A finger grips this bright piece to move a vent's slider along a slat, and the same piece must stop the slider 5.7 mm each side of centre. Take the slat's pivot axis as datum. The slider's seat is 29.25 mm wide, 4.5 to 9.5 mm ahead of the axis, with its floor 0.8 mm below. Behind it a shallow ledge, 2.8 mm above the axis, runs back to 0.9 mm ahead; a gap 3.6 mm wide is open through its middle. The seat's floor has two peg holes, 2.1 mm wide and 1.7 mm deep, 10 mm each side of centre and 6.5 mm ahead of the axis. The slider's top is 3.4 mm above the axis. The slat is 2.6 mm thick, its rounded nose is 2.9 mm ahead, and it has a notch 14.9 mm wide down to 0.7 mm ahead. A hand may push sideways with 45 N. Cabin heat reaches 80 °C; 120,000 are needed a year.

It has to look like metal and be light to make, so it is moulded in PC-ABS and chrome plated. The parting is level with the tail's underside, clear of the top. It crosses the front 1 mm below the top, and its line there must be polished off before plating.

The body is 29 mm wide and fills the seat. It stands 0.4 mm above the slider and 0.3 mm ahead of it, with a 0.8 mm radius on the front edge and a dish 0.5 mm deep for the fingertip. A tail 1 mm thick covers the ledge. Two 2 mm pegs locate the piece for gluing. A pocket from below cores the body and leaves 1.3 mm under the dish. It reaches 13.2 mm each side of centre: if it stopped short of the pegs, at 8 mm, each end would stay solid, 6.5 mm wide and over 4 mm thick, and would sink, which chrome shows. A 0.8 mm rib crosses the pocket above each peg, and each peg is cut down to the 0.8 mm slice of its 2 mm round that lies under the rib. The tail would sink above a solid lug too, so the stop's lug has a core of its own from below, just behind the body, 1.5 mm wide, 2.6 mm long and as deep as the tail's underside. This leaves it 1 mm walls; the first plated pieces must show whether these still mark the tail, or the ribs the dish.

The stop is a lug 3.5 mm wide that reaches down through the slider's gap into the slat's notch: (14.9 - 3.5) / 2 = 5.7 mm each way. It overlaps the notch's end by about 3.6 mm², so 45 N gives 13 MPa. Bending at its cored root is 45 N x 2.6 mm / 6.9 mm³ = 17 MPa.

The model, in CadQuery:

```python
"""Slider inlay. Its back lies on z = 0, the floor of the seat, and its nose points to -y. The slat's axis is at y = 0, z = 0.8."""

import math

import cadquery as cq

DRAFT = 0.6
PEG = 2
SIDES = (1, -1)  # right, left
SLIDER_T = 6.8
SLIDER_NOSE = 9.5
INLAY_W, INLAY_L, INLAY_BACK, INLAY_FLOOR, INLAY_PEG_X = 29, 5, 1, -0.8, 10
LUG_W = 3.5
RIB_T = 0.8  # ribs across the pocket, one above each peg


def block(x0, x1, y0, y1, z0, z1, draft=DRAFT, r=0):
    """A block with this plan at z0, which narrows toward z1."""
    w, l = abs(x1 - x0), abs(y1 - y0)
    inset = abs(z1 - z0) * math.tan(math.radians(draft))
    start = cq.Sketch().rect(w, l)
    end = cq.Sketch().rect(w - 2 * inset, l - 2 * inset)
    if r:
        start = start.vertices().fillet(r)
        end = end.vertices().fillet(r - inset)
    return (
        cq.Workplane("XY", origin=((x0 + x1) / 2, (y0 + y1) / 2, z0))
        .placeSketch(start, end.moved(cq.Location(cq.Vector(0, 0, z1 - z0))))
        .loft()
    )


high = SLIDER_T / 2 - INLAY_FLOOR + 0.4
inlay = (
    block(-INLAY_W / 2, INLAY_W / 2, -SLIDER_NOSE - 0.3, INLAY_L - SLIDER_NOSE - 0.1, high - 1, 0)
    .union(block(-INLAY_W / 2, INLAY_W / 2, -SLIDER_NOSE - 0.3, -INLAY_BACK, high - 1, high, 0))
    .faces(">Z").edges("<Y").fillet(0.8)
    .cut(block(2 - INLAY_W / 2, INLAY_W / 2 - 2, 1.2 - SLIDER_NOSE, INLAY_L - SLIDER_NOSE - 0.6, high, high - 0.5, 30, 1))
    .cut(block(RIB_T / 2 - INLAY_PEG_X, INLAY_PEG_X - RIB_T / 2, 1 - SLIDER_NOSE, INLAY_L - SLIDER_NOSE - 1.3, 0, high - 1.8))  # pocket between the ribs
    .union(block(-LUG_W / 2, LUG_W / 2, INLAY_L - SLIDER_NOSE - 1, -INLAY_BACK, high - 1, 0))  # stop lug, which runs in the slat's notch
    .cut(block(1 - LUG_W / 2, LUG_W / 2 - 1, INLAY_L - SLIDER_NOSE - 0.1, -INLAY_BACK - 1, 0, high - 1))  # the lug's core
)
for s in SIDES:  # pocket from each rib to the end wall
    inlay = inlay.cut(block(s * (INLAY_PEG_X + RIB_T / 2), s * (INLAY_W / 2 - 1.3), 1 - SLIDER_NOSE, INLAY_L - SLIDER_NOSE - 1.3, 0, high - 1.8))
peg_places = [(s * INLAY_PEG_X, 3 - SLIDER_NOSE) for s in SIDES]
pegs = (
    cq.Workplane("XY")
    .pushPoints(peg_places)
    .circle(PEG / 2)
    .extrude(-1.6)
    .intersect(cq.Workplane("XY").pushPoints(peg_places).rect(RIB_T, 2 * PEG).extrude(-1.6))  # only the slice under the rib
)

result = inlay.union(pegs)
```
